If the fan of a 1200 W heater stops, a cut-out that opens at 150 °C must feel the heat of the fin pack, yet stay cooler while the fan blows a little air past it; this part closes the pack's right side and carries that heat to the cut-out. From the pack's centre, its outermost fins, 83 mm long and 20 mm high, end 45.5 mm to the right, and the cut-out's flat 13 mm cap faces the pack 57.5 mm in front, its axis 41.5 mm to the right and 3.5 mm below the centre, with an M3 stud 5 mm long. Between them a plastic frame, whose two halves close on the pack from above and below, has a slot 1.6 mm wide, centred 46 mm to the right, from 3.3 mm above the centre to 10.3 mm below, and a hood, which ends 39.3 mm to the right, reaches 55.2 mm forward; one is needed per heater, 20,000 a year.

The cut-out sits in front of the pack and has to follow its temperature, so I let the outer fin plate itself reach forward to it. A separate bracket would add a joint that resists heat.

The part is stamped from 1 mm 5052 aluminium: a plate 84 x 20 mm bonded to the fins, with a tongue 13 mm wide that passes through the frame's slot. The tongue's end is bent inward at 90°, round a 1 mm inside radius, and lies flat on the cut-out's cap. It passes 1.3 mm in front of the hood.

The tongue also sets the balance between heat and cooling. Over the 15.5 mm from the pack to the cap, each watt that the air takes from its end costs 0.0155 / (138 x 13 x 10⁻⁶) = 8.6 K. The cut-out therefore runs cooler than the fins in moving air and heats up when the air stops. The exact margin is to be tested.

The plate alone would give the M3 stud two turns of thread. A collar drawn 1.1 mm deep makes it four. The collar ends 0.2 mm in front of the hood; the stud passes to the right of the hood, 0.7 mm clear of its edge.

The model, in FreeCAD:

```python
"""Sensor plate. The outer fin plate. The limiter, the heater's cut-out, screws into its tongue, which is meant to stay under 135 C in the fan's air and to pass 160 C once the fan stops; both are to be tested.

x runs forward and y up from the pack's centre; z runs left, into the pack, from the plate's outer face, 46.55 mm right of that centre.
Z_PACK and the second figure of LIMITER_AT are heights above the heater's floor."""

import math

import FreeCAD as App
import Part
from FreeCAD import Vector

TUBES = 4
TUBE_W = 6
TUBE_H = 20
CHIPS = 3
CHIP_L = 28
FIN_H = 8
PLATE_T = 0.5
BOND = 0.1
SENSOR_T = 1
SENSOR_R = 1
SENSOR_COLLAR = 1.1
Z_PACK = 81
PACK_L = CHIPS * CHIP_L
TUBE_PITCH = TUBE_W + 2 * FIN_H + PLATE_T + 4 * BOND
PACK_W = TUBES * TUBE_PITCH + PLATE_T
SENSOR_X = PACK_W / 2 - PLATE_T
LIMITER_AT = (41.5, 77.5)
NOSE_D = 13
F_NOSE = 57.5
NOSE_STUD = 3
NOSE_DROP = Z_PACK - LIMITER_AT[1]
NOSE_REACH = SENSOR_X + SENSOR_T - LIMITER_AT[0]


def outline(corners):
    """A polygon of (x, y) or (x, y, corner radius), its rounded corners square."""
    points = [Vector(corner[0], corner[1], 0) for corner in corners]
    bends = []
    for i, corner in enumerate(corners):
        radius = corner[2] if len(corner) == 3 else 0
        point = points[i]
        before = (points[i - 1] - point).normalize()
        after = (points[(i + 1) % len(points)] - point).normalize()
        middle = point + (before + after) * (radius * (1 - math.sqrt(0.5)))
        bends.append((radius, point + before * radius, middle, point + after * radius))
    edges = []
    for i, (radius, start, middle, end) in enumerate(bends):
        if radius:
            edges.append(Part.Arc(start, middle, end).toShape())
        edges.append(Part.LineSegment(end, bends[(i + 1) % len(bends)][1]).toShape())
    return Part.Face(Part.Wire(edges))


def sensor_outline(end):
    low, high = -NOSE_DROP - NOSE_D / 2, -NOSE_DROP + NOSE_D / 2
    return [(-PACK_L / 2, low, 0.5), (end, low), (end, high), (PACK_L / 2, high, 0.5), (PACK_L / 2, TUBE_H / 2, 0.5), (-PACK_L / 2, TUBE_H / 2, 0.5)]


top, f_back = NOSE_REACH + NOSE_D / 2, F_NOSE - SENSOR_T

# Bent sheet, its profile in x and z
profile = outline([(-PACK_L / 2, 0), (F_NOSE, 0, SENSOR_R + SENSOR_T), (F_NOSE, top), (f_back, top),
                   (f_back, SENSOR_T, SENSOR_R), (-PACK_L / 2, SENSOR_T)])
profile = profile.rotated(Vector(0, 0, 0), Vector(1, 0, 0), 90).translated(Vector(0, -TUBE_H / 2, 0))
plate = profile.extrude(Vector(0, TUBE_H, 0))

# Trimmed to its outline in x and y
plate = plate.common(outline(sensor_outline(F_NOSE)).extrude(Vector(0, 0, top)))

# Collar and hole for the limiter's stud
stud_at = Vector(f_back - SENSOR_COLLAR, -NOSE_DROP, NOSE_REACH)
collar = Part.makeCylinder((NOSE_STUD + SENSOR_T) / 2, SENSOR_COLLAR, stud_at, Vector(1, 0, 0))
hole = Part.makeCylinder(NOSE_STUD / 2, SENSOR_COLLAR + SENSOR_T, stud_at, Vector(1, 0, 0))

result = plate.fuse(collar).cut(hole).removeSplitter()
Part.show(result)
```
